In a pool robot, a lift-out dirt basket sits over a fixed round pump shroud. Water must not slip between them, because it would reach the pump unfiltered.

Requirements:
- Close the ring-shaped gap between the basket's opening, 62 mm in radius, and the shroud's skirt, 59.6 mm in radius at that height.
- The basket's underside round the opening is flat out to 68.7 mm radius. The skirt is closed for 8 mm below and 3 mm above that face.
- Fixed parts reach up to 1.5 mm below the underside.
- The basket has 2 mm of play to each side in its seat. With the filter in place it can still stand 1.2 mm off the skirt's centre.
- The pump side is up to 10 kPa lower than the hull side.
- The basket is lifted off and put back by hand at every emptying, so the drag must stay light and no aligning may be needed.
- Pool water with chlorine or salt.
- 2,500 a year.

Left open, the gap is π × (62² − 59.6²) = about 920 mm². A flat rubber ring bonded under the basket closes it and wipes radially on the skirt, so it adds only light drag along the basket's axis.

The bore is 58 mm in radius, 1.6 less than the skirt. That stretches the edge by under 3 % and takes up 1.6 mm of error in centring, so with the basket 1.2 mm off centre 0.4 mm of overlap is left. A bore of 59.1 mm would drag less, but it overlaps by only 0.5 mm: it leaves a gap of up to 0.7 mm on one side, and unfiltered water reaches the pump. The drag is still to be tried by hand. The outside is 68.5 mm, which leaves a 6.5 mm band for the bond and stays on the flat.

EPDM sheet 1 mm thick fits the room below. The free edge spans 4 mm; at 10 kPa and a modulus of 5 MPa it bends about 0.8 mm. That shortens its reach by about 0.1 mm, less than the 0.4 mm of overlap left at worst, so the pressure does not push it off the skirt. A plain ring is die cut from sheet and needs no mould.

CAD program (CadQuery, mm):

```python
"""Basket lip. Bonded under the basket's saddle. It wipes on the shroud's skirt, so that the pump draws nothing from the hull."""

import cadquery as cq

SHROUD_R = 60
SADDLE_Y = 70
BASKET_LIP_R, BASKET_LIP_T = (SHROUD_R - 2, SADDLE_Y - 1.5), 1  # the bore still touches all round with the basket 1.2 off centre

lip = cq.Workplane("XY").circle(BASKET_LIP_R[1]).circle(BASKET_LIP_R[0]).extrude(BASKET_LIP_T)

result = lip
```
